One side wall of the valve housing on a hydraulic paver clamp.

- Datum: upper front edge of a 100 × 40 mm cross tube, which it is welded to. Measure forward and up.
- It alone carries the valve block, about 7 kg with fittings, on four M8 screws. The block's centre is 183 mm forward and 45 mm up. The screws form a 78 × 66 mm rectangle, turned 21 degrees so that its rear end is low.
- A relief valve 28 mm across its cap comes out through the wall, 33 mm forward of the block's centre and 4 mm below it, along the block's axes.
- A hose clamp needs an M8 screw 52 mm forward, 56 mm up.
- A folded cover wraps the front along (283, 3), (305, 41), (268, 135), (128, 129). Its two screw lugs, 22 × 8 mm, sit flush in the edge at (287, 88) and (168, 131).
- The moving jaw passes below, up to 46 mm under the datum.
- A carriage sleeve slides sideways above the tube, across the wall's line. Its collar takes up the space from 3 mm behind the datum backward and from 19 mm above it upward.
- Shaken and knocked outdoors; 200 a year.

A flat plate does everything here, so it is one laser-cut piece of 5 mm S355 with no folds. The block hangs well forward of the tube, and the weld has to hold it against shaking. The plate therefore butts against the tube's front and also sends a 16 mm high tongue 85 mm back over its top. That gives two weld lines at right angles.

The lower edge lies 32 mm below the datum, 14 mm clear of the passing jaw. The front follows the cover's folds exactly, and notches 22.3 mm wide locate the lugs for welding.

The block's screws get 9 mm holes, which absorb welding error. A 38 mm opening leaves 5 mm round the relief valve's cap. There is also a 26 × 5 mm slot near the lower front edge. The open edges are brushed by hand.

The part in build123d (millimetres):

```python
"""Near housing side. The brief's datum lies at x = -135, z = 276; forward is -X and up is +Z."""

import math
from build123d import *

THIN = 3
PLATE = 5
SLOT_PLAY = 0.3  # round a tab or a tube in its cut-out
CLEAR = {6: 6.6, 8: 9, 10: 11, 12: 13.5, 16: 17}  # clearance holes
GUIDE_Z = 190
ARM_H = 70
PAD_ROOM = 6
GUIDE_IN_H = ARM_H + 2 * PAD_ROOM
GUIDE_TOP = GUIDE_Z + GUIDE_IN_H / 2 + PLATE
BEAM_X, BEAM_Z = -85, 332
BRIDGE_W = 100
BRIDGE_H = 40
HOUSING_REAR_X = BEAM_X - BRIDGE_W / 2
HOUSING_NOSE = [(-418, 279), (-440, 317), (-403, 411), (-263, 405)]
COVER_SCREWS = [(1, 50), (2, 100)]  # which flat of the cover, and how far along it
LUG_W, LUG_T, HOUSING_SLOT, HOUSING_SLOT_AT = 22, 8, (26, 5), (-366, 267)
CLAMP_AT = (-187, BEAM_Z)
BLOCK_X = -318
BLOCK_Z = 321
BLOCK_TILT = 21
BLOCK_B = 90
BLOCK_SCREWS = [(a, b) for a in (-39, 39) for b in (-33, 33)]
UPPER_PORT = 14.3
VALVE_A, RELIEF_A, RELIEF_B, RELIEF_LINK_D = 20, -33, -4, 45
OPEN_B = BLOCK_B / 2 - UPPER_PORT
GALLERIES = [(VALVE_A, -10, 16, UPPER_PORT), (VALVE_A - 14, OPEN_B, 14, RELIEF_LINK_D)]  # the valve block's two oil galleries; only the opposite wall's window uses them


def rounded(*corners):
    """A polygon; a third number rounds that corner."""
    with BuildSketch() as shape:
        Polygon(*[c[:2] for c in corners], align=None)
        for x, y, r in (c for c in corners if len(c) > 2):
            fillet(shape.vertices().sort_by_distance((x, y))[0], r)
    return shape.sketch


def lever(*bosses):
    """The outline that runs anticlockwise round bosses (x, y, radius); radius 0 is a corner."""
    turns = [math.atan2(b[1] - a[1], b[0] - a[0]) - math.acos((a[2] - b[2]) / math.dist(a[:2], b[:2])) for a, b in zip(bosses, bosses[1:] + bosses[:1])]
    on = lambda boss, turn: (boss[0] + boss[2] * math.cos(turn), boss[1] + boss[2] * math.sin(turn))
    with BuildSketch() as shape:
        with BuildLine():
            for k, boss in enumerate(bosses):
                if boss[2]:
                    ThreePointArc(on(boss, turns[k - 1]), on(boss, turns[k - 1] + (turns[k] - turns[k - 1]) % math.tau / 2), on(boss, turns[k]))
                Line(on(boss, turns[k]), on(bosses[(k + 1) % len(bosses)], turns[k]))
        make_face()
    return shape.sketch


def discs(d, *centres):
    with BuildSketch() as shape:
        with Locations(*centres or [(0, 0)]):
            Circle(d / 2)
    return shape.sketch


def spot(place, *point):
    return (place * Pos(*point)).position


def way_of(place, *way):
    return spot(place, *way) - place.position


Y = Vector(0, 1, 0)


def cover_screw(k, y, out):
    """The place of a cover screw, so far outside the edge of the housing's sides."""
    flat, along = COVER_SCREWS[k]
    a, b = (Vector(x, y, z) for x, z in HOUSING_NOSE[flat:flat + 2])
    run = (b - a).normalized()
    return Location(Plane(origin=a + run * along + run.cross(Y) * out, x_dir=run, z_dir=run.cross(Y)))


with_block = True

rear, foot = HOUSING_REAR_X, GUIDE_TOP + BRIDGE_H
with BuildPart() as side:
    with BuildSketch(Plane.XZ):
        add(rounded(HOUSING_NOSE[0], (*HOUSING_NOSE[1], THIN), (*HOUSING_NOSE[2], THIN), (*HOUSING_NOSE[3], 20), (-216, 377, 15), (-188, 438, 8), (rear, 438, 8),
                    (rear, foot + 16, 3), (BEAM_X + 35, foot + 16, 5), (BEAM_X + 35, foot), (rear, foot), (rear, GUIDE_TOP + 8), (-332, GUIDE_TOP + 8, 20)))
        with Locations(Pos(BLOCK_X, BLOCK_Z) * Rot(0, 0, -BLOCK_TILT)):
            if with_block:
                add(discs(CLEAR[8], *BLOCK_SCREWS), mode=Mode.SUBTRACT)
                add(discs(38, (RELIEF_A, RELIEF_B)), mode=Mode.SUBTRACT)
            else:  # the opposite wall's window for the flow regulators; not cut in this one
                add(lever(*[(a, b, 20) for a, b, *_ in GALLERIES]), mode=Mode.SUBTRACT)
        if with_block:
            add(discs(CLEAR[8], CLAMP_AT), mode=Mode.SUBTRACT)
        with Locations(Pos(HOUSING_SLOT_AT) * Rot(0, 0, -BLOCK_TILT)):
            Rectangle(*HOUSING_SLOT, mode=Mode.SUBTRACT)
        for lug in (cover_screw(k, 0, 0) for k in (0, 1)):  # notches for the cover's lugs
            with Locations(Pos(lug.position.X, lug.position.Z) * Rot(0, 0, math.degrees(math.atan2(way_of(lug, 1, 0, 0).Z, way_of(lug, 1, 0, 0).X)))):
                Rectangle(LUG_W + SLOT_PLAY, 2 * LUG_T, mode=Mode.SUBTRACT)
    extrude(amount=PLATE / 2, both=True)

result = side.part
```
